A 200 kg robot arm has to stand on a cell frame whose threads do not match its feet, and this part joins the two. Measured from the arm's vertical axis, the feet take M20 screws of class 12.9 at (±390, ±305) and (±305, ±390) mm, which reach 22 mm below the feet; two locating pins with 12 mm shanks sit at (348, 348) and (−348, −348). The feet cover 870 × 870 mm, and the frame has M24 threads at (±465, ±190). A hard stop brings up to 52 kN m of twist or 45 kN m of overturning. The hall is dry, the floor area is limited to 1,150 × 1,050 mm, and 300 are needed a year.

The part is a flat adapter, so I cut it from S235 plate by laser, with the four 26 mm anchor holes in the same cut. Twist loads each anchor with 52/(4 × 0.502) = 26 kN, which a tightened M24 can hold by friction.

The foot screws reach 22 mm down. A thickness of 25 mm takes all of that in thread, more than one screw diameter, with no nuts underneath. That is enough in S235 for the torque of class 8.8, but not for that of 12.9: some 20 mm of full thread, with 55 mm² of shear area per mm, strips at 20 × 55 × 216 N = 238 kN, and a 12.9 screw at its full torque already pulls about 220 kN. So the foot screws must be tightened only to the torque of class 8.8. Each then pulls about 130 kN and holds 0.15 × 130 = 20 kN by friction, against 52/(8 × 0.495) = 13 kN from the twist. The eight M20 threads and the two reamed 12 mm pin holes go right through and are drilled in a jig, because a laser edge is too rough for either.

A length of 1,000 mm leaves 22 mm of steel outside the anchor holes. A width of 920 mm leaves 25 mm beside the feet. Corners have an 8 mm radius and both rims a 0.5 mm chamfer for the hands that guide the 180 kg plate. It is painted, except for the underside, the places under the feet and the anchors' washers, the threads and the pin holes. Paint under a tightened screw creeps, and the friction goes with the tension; the hall is dry enough for bare steel there.

CAD program (CadQuery, mm):

```python
"""Mounting plate."""

import math
import cadquery as cq


def polar(radius, angle):
    return radius * math.cos(math.radians(angle)), radius * math.sin(math.radians(angle))


PLATE_L, PLATE_W, PLATE_T, PLATE_CORNER, PLATE_CHAMFER, ANCHOR_D = 1000, 920, 25, 8, 0.5, 26
FOOT_PAD_R, FOOT_ANGLES = 492, (45, 135, 225, 315)
FOOT_BOLTS = [(sx * a, sy * b) for sx in (1, -1) for sy in (1, -1) for a, b in ((390, 305), (305, 390))]
FOOT_BOLT_D = 20
ANCHORS = [(x, y) for x in (-465, 465) for y in (-190, 190)]
LOCATORS = [polar(FOOT_PAD_R, a) for a in FOOT_ANGLES[::2]]
LOCATOR_SHANK = 12

plate = (
    cq.Workplane("XY")
    .box(PLATE_L, PLATE_W, PLATE_T, centered=(True, True, False))
    .edges("|Z")
    .fillet(PLATE_CORNER)
    .faces(">Z")
    .workplane(origin=(0, 0, PLATE_T))
    .pushPoints(ANCHORS)
    .hole(ANCHOR_D)
    .faces("<Z or >Z")
    .edges()
    .chamfer(PLATE_CHAMFER)
)

# foot bolts
plate = plate.faces(">Z").workplane(origin=(0, 0, PLATE_T)).pushPoints(FOOT_BOLTS).hole(FOOT_BOLT_D)

# locating pins
plate = plate.faces(">Z").workplane(origin=(0, 0, PLATE_T)).pushPoints(LOCATORS).hole(LOCATOR_SHANK)

result = plate
```
